- The floor of a bench's storage box; 40,000 a year.
- Datum: centre of its top face, x along the bench, y across, z up. The ground is at z −70.
- Side frames: shelves at z −17 from x ±594 to stops at ±619. Four 4.8 mm screws rise at x ±606, y ±190 and reach 16 mm above the shelves.
- Long walls: they stand on the floor, lean 3.5° inward and slide in lengthwise. Their feet lie between y ±270.7 and ±283.7, with an inward flange 6 mm wide and 2.2 mm thick. They are stiff on edge and may carry the floor's middle.
- End boards: inner faces at x ±619, from z 5 upward; they must not fall inward.
- Load: 350 N of contents.
- Water that gets in must drain; −20 to 50 °C.

Over 1.2 m a thin plastic floor would sag, so this one hangs on the long walls. Twelve hooks reach over the wall flanges with 0.3 mm of play, each carrying 350/12 ≈ 29 N. The ribs then mainly span the 530 mm between the walls.

It is one PP injection moulding with a 3 mm skin. Ribs make it 17 mm deep at the edges, where it lies on the shelves, and 35 mm in the middle. With the contents spread over five cross ribs, the tips see 350 × 530/8/5/564 ≈ 8 MPa.

Windows under the hooks let a straight-pull mould form them without slides. The hooks' ends are ramped to lead the sliding walls in. Lips 4 mm high keep the walls from moving outward, and a 14 mm rim at each end holds the end boards.

Four bosses take the screws and are capped on top. Eight 6 mm holes drain the floor.

CAD program (FreeCAD, mm):

```python
"""Floor."""

import FreeCAD as App
import Part
from FreeCAD import Vector
from math import radians, tan

WALL = 3  # moulded wall
DRAFT = 0.6
LEAN = 3.5  # legs and long walls lean inward
GAP = 0.3  # play between mouldings
POST_D = 5  # posts under the floor, where the melt enters
TAPER, SLOPE = tan(radians(DRAFT)), tan(radians(LEAN))
PILOT_D = 3.8
BOSS_D = 9.6
LEG_X = 594
FOOT_Y = 305
REBATE_X = 41
PLANK_T = 16
NECK = 3
WALL_SET = 14
FLANGE_W, FLANGE_T = 6, 2.2  # runs under the floor's hooks
END_U = REBATE_X - PLANK_T - GAP
END_X = LEG_X + END_U  # the floor ends here
FLOOR_LOW, FLOOR_TOP, FLOOR_PROUD, FLOOR_LIP = 53, 70, 2.5, 4
FLOOR_T, FLOOR_RIB, FLOOR_RIM, FLOOR_RIM_Y = 3, 2.1, 14, 250
FLOOR_BELLY, FLOOR_BELLY_X, FLOOR_BELLY_Y, FLOOR_RAMP = 18, 580, 262, 78  # the ribs deepen toward the middle
FLOOR_COLUMNS, FLOOR_RIB_YS = 20, (-273, -165, -55, 55, 165, 273)
FLOOR_SCREW_U, FLOOR_SCREW_Y, HOOK_W, HOOK_RAMP = 12, 190, 30, (6, 1.5)
DRAIN_D, DRAIN_XS, DRAIN_Y = 6, (277, 586), 110
WALL_Y = FOOT_Y - FLOOR_TOP * SLOPE - WALL_SET
DOWN = Vector(0, 0, -1)


def spans(ribs, rib):
    """The gaps between ribs of one thickness."""
    return [(a + rib / 2, b - rib / 2) for a, b in zip(ribs, ribs[1:])]


def spaced(half, count):
    return [half * (2 * k / count - 1) for k in range(count + 1)]


def block(x, y, z, width, length, height, slopes=(TAPER, TAPER)):
    """A block centred on x, y that stands on z and narrows upward by its slopes in x and y."""
    w, v = width / 2, length / 2
    w2, v2 = w - height * slopes[0], v - height * slopes[1]
    solid = Part.makeWedge(-w, 0, -v, -v2, -w2, w, height, v, v2, w2)
    solid.Placement = App.Placement(Vector(x, y, z), App.Rotation(Vector(1, 0, 0), 90))
    return solid


def peg(x, y, z, radius, height, direction=Vector(0, 0, 1)):
    """A round peg that narrows with the draft along its direction."""
    return Part.makeCone(radius, radius - height * TAPER, height, Vector(x, y, z), direction)


def floor_screws():
    return [(FLOOR_SCREW_U, -FLOOR_SCREW_Y), (FLOOR_SCREW_U, FLOOR_SCREW_Y)]


HOOK_XS = [(a + b) / 2 for a, b in spans(spaced(END_X - 2, FLOOR_COLUMNS), 0)[1:10:4]]
HOOK_XS += [-x for x in HOOK_XS]
HOOK_Y = WALL_Y - PLANK_T - FLANGE_W - GAP
FLOOR_BOSSES = [(side * (LEG_X + u), y) for u, y in floor_screws() for side in (-1, 1)]
FLOOR_POSTS = [(x, 0) for x in spaced(END_X - 2, FLOOR_COLUMNS)[4::6]]


def floor_cells():
    """The cells between the ribs, around the screw bosses and the posts."""
    depth = 40
    edge = WALL_Y + FLOOR_PROUD - WALL + FLOOR_RIB / 2 + 0.3
    columns = spans(spaced(END_X - 2, FLOOR_COLUMNS), FLOOR_RIB)
    width = columns[0][1] - columns[0][0] + 2 * depth * TAPER
    cells = []
    for y0, y1 in spans((-edge, *FLOOR_RIB_YS, edge), FLOOR_RIB):
        length = y1 - y0 + 2 * depth * TAPER
        for x0, x1 in columns:
            cells.append(block((x0 + x1) / 2, (y0 + y1) / 2, -FLOOR_T - depth, width, length, depth))
    bosses = [
        peg(x, y, -FLOOR_T, (BOSS_D + 0.4) / 2, FLOOR_TOP - FLOOR_LOW - FLOOR_T, DOWN)
        for x, y in FLOOR_BOSSES
    ]
    posts = []
    for x, y in FLOOR_POSTS:
        post = peg(x, y, -FLOOR_T, (POST_D + 0.5) / 2, depth, DOWN)
        post.rotate(Vector(x, y, 0), Vector(0, 0, 1), 90)  # the seam lies inside the rib
        posts.append(post)
    return Part.makeCompound(cells).cut(bosses + posts)


def hook_windows():
    """The windows under the hooks, whose ends lead the walls in."""
    (run, rise), roof = HOOK_RAMP, FLANGE_T + GAP
    depth = roof + rise + FLOOR_T + 1
    windows = [
        block(
            x,
            side * (HOOK_Y + FLANGE_W / 2),
            -FLOOR_T - 1,
            HOOK_W + 2 + 2 * depth * TAPER,
            FLANGE_W + 2 * depth * TAPER,
            depth,
        )
        for x in HOOK_XS
        for side in (-1, 1)
    ]
    flat, ends = HOOK_W / 2 - run, HOOK_W / 2
    tongues = []
    for x in HOOK_XS:
        outline = Part.makePolygon([
            Vector(x - ends, -FOOT_Y, roof + rise),
            Vector(x - flat, -FOOT_Y, roof),
            Vector(x + flat, -FOOT_Y, roof),
            Vector(x + ends, -FOOT_Y, roof + rise),
            Vector(x - ends, -FOOT_Y, roof + rise),
        ])
        tongues.append(Part.Face(outline).extrude(Vector(0, 2 * FOOT_Y, 0)))
    return Part.makeCompound(windows).cut(tongues)


height, edge, lip = FLOOR_TOP - FLOOR_LOW, WALL_Y + FLOOR_PROUD, WALL_Y - NECK + GAP
floor = block(0, 0, -height, 2 * END_X, 2 * (edge + height * SLOPE), height, (TAPER, SLOPE))
ramp = tan(radians(FLOOR_RAMP))
belly = block(
    0,
    0,
    -height - FLOOR_BELLY,
    2 * (FLOOR_BELLY_X - FLOOR_BELLY * ramp),
    2 * (FLOOR_BELLY_Y - FLOOR_BELLY * ramp),
    FLOOR_BELLY,
    (-ramp, -ramp),
)

# lips in front of the long walls, hooks behind them, a rim that holds the end boards, and caps over the screws
lips = [
    block(0, side * (lip + WALL / 2), 0, 2 * (END_X - 1), WALL, FLOOR_LIP, (SLOPE, SLOPE))
    for side in (-1, 1)
]
rim = END_X - height * TAPER
rims = [block(side * (rim - WALL / 2), 0, 0, WALL, 2 * FLOOR_RIM_Y, FLOOR_RIM) for side in (-1, 1)]
caps = [peg(x, y, 0, BOSS_D / 2, FLOOR_T) for x, y in FLOOR_BOSSES]
hook_slope = tan(radians(1))
hooks = [
    block(
        x,
        side * (HOOK_Y + (FLANGE_W - 1 - WALL) / 2),
        0,
        HOOK_W,
        WALL + FLANGE_W - 1,
        FLANGE_T + GAP + WALL,
        (hook_slope, hook_slope),
    )
    for x in HOOK_XS
    for side in (-1, 1)
]
floor = floor.multiFuse([belly] + lips + rims + caps + hooks).removeSplitter()

pilots = [peg(x, y, -20, (PILOT_D - 0.3) / 2 + 20 * TAPER, 20) for x, y in FLOOR_BOSSES]
drains = [
    Part.makeCylinder(DRAIN_D / 2, FLOOR_T + 1, Vector(side * x, y, 0), DOWN)
    for x in DRAIN_XS
    for side in (-1, 1)
    for y in (-DRAIN_Y, DRAIN_Y)
]
floor = floor.cut(floor_cells()).cut(pilots).cut(hook_windows()).cut(drains)

result = floor
Part.show(result)
```
